The door covers the front of a wall-hung outdoor battery cabinet, 600 wide and 800 high, keeps hose water and tools away from its seal and hinges, and may weigh 7.5 kg without fittings. Measured from the frame's sealing lip and the cabinet's centre, its inner face shuts 5 in front of the lip on a seal that pushes back with 0.1 N/mm, the cabinet's shoulder lies 21.5 behind the lip, and three hinge knuckles of 7.9 mm square bar, to be welded on, turn about an upright axis 292.5 to the right and 11 behind the lip. Two locks, each needing a 22.5 mm hole with upright flats 20.2 apart, sit 247 to the left, 290 above and below the centre; 1,000 doors are needed a year.

A flat plate would leave seal and hinges open to view, so the door is a tray: one sheet of DC01, laser-cut, with all four edges folded back. It measures 596 x 796 x 23, which keeps it 2 inside the cabinet's outline. The flanges reach past the hinge axis and end 5 short of the shoulder.

The right flange's inner face lies 4.0 from the hinge axis, half the knuckle's width, so a knuckle welded flat against it is in place.

At 1.52 thick the tray weighs 6.4 kg; 2 mm would make it 8.4. The upright flanges are folded first and the other two fit between them. Small reliefs at the corners let the folds meet and are filled by the corner welds. The flatted lock holes stop the locks turning. Powder coating follows welding.

The model, in OpenSCAD:

```openscad
// Door. A tray of one sheet, with the top and bottom flanges between the upright ones.
// The origin is the middle of its outer face, 6.5 in front of the frame's sealing lip;
// x points right, y back into the cabinet and z up.

$fn = 96;
eps = 0.01;

T = 1.52;
R = 1.5;
FOLD = T + R;
WIDTH = 600;
HEIGHT = 800;
DOOR_W = WIDTH - 4;
DOOR_H = HEIGHT - 4;
DOOR_D = 23;
CORNER_GAP = 0.2;
RELIEF = 1.2;
LOCK_X = -247;
LOCKS = [290, -290];
LOCK_CUTOUT = [22.5, 20.2];  // the usual flatted hole of quarter-turn locks

// A rectangle on the x axis, with its two lower corners rounded.
module rounded_below(width, depth, r) {
    hull() {
        for (side = [-1, 1])
            translate([side * (width / 2 - r), r])
                circle(r);
        translate([-width / 2, depth - 1])
            square([width, 1]);
    }
}

// The section of the sheet, bent up at both ends of the front.
module folded(width) {
    difference() {
        rounded_below(width, DOOR_D, FOLD);
        translate([0, T])
            rounded_below(width - 2 * T, DOOR_D - T + eps, R);
    }
}

module flatted(d, flats) {
    intersection() {
        circle(d = d);
        square([flats, d], center = true);
    }
}

module lock_cutout() {
    rotate([90, 0, 0])
        linear_extrude(T + 2 * eps, center = true)
            flatted(LOCK_CUTOUT[0], LOCK_CUTOUT[1]);
}

module upright_flanges() {
    difference() {
        linear_extrude(DOOR_H, center = true)
            folded(DOOR_W);
        // corner reliefs drawn open, as folded; the corner welds fill them
        for (side = [-1, 1])
            translate([0, T / 2, side * DOOR_H / 2])
                cube([DOOR_W - 2 * FOLD, T + 2 * eps, 2 * FOLD], center = true);
    }
}

module top_and_bottom_flanges() {
    rotate([0, 90, 0]) {
        linear_extrude(DOOR_W - 2 * (FOLD + RELIEF), center = true)
            folded(DOOR_H);
        // beyond the reliefs, the flanges reach almost to the upright ones
        linear_extrude(DOOR_W - 2 * (T + CORNER_GAP), center = true)
            intersection() {
                folded(DOOR_H);
                translate([-DOOR_H / 2 - 1, FOLD + RELIEF])
                    square([DOOR_H + 2, DOOR_D]);
            }
    }
}

module door() {
    difference() {
        union() {
            upright_flanges();
            top_and_bottom_flanges();
        }
        for (height = LOCKS)
            translate([LOCK_X, T / 2, height])
                lock_cutout();
    }
}

door();
```
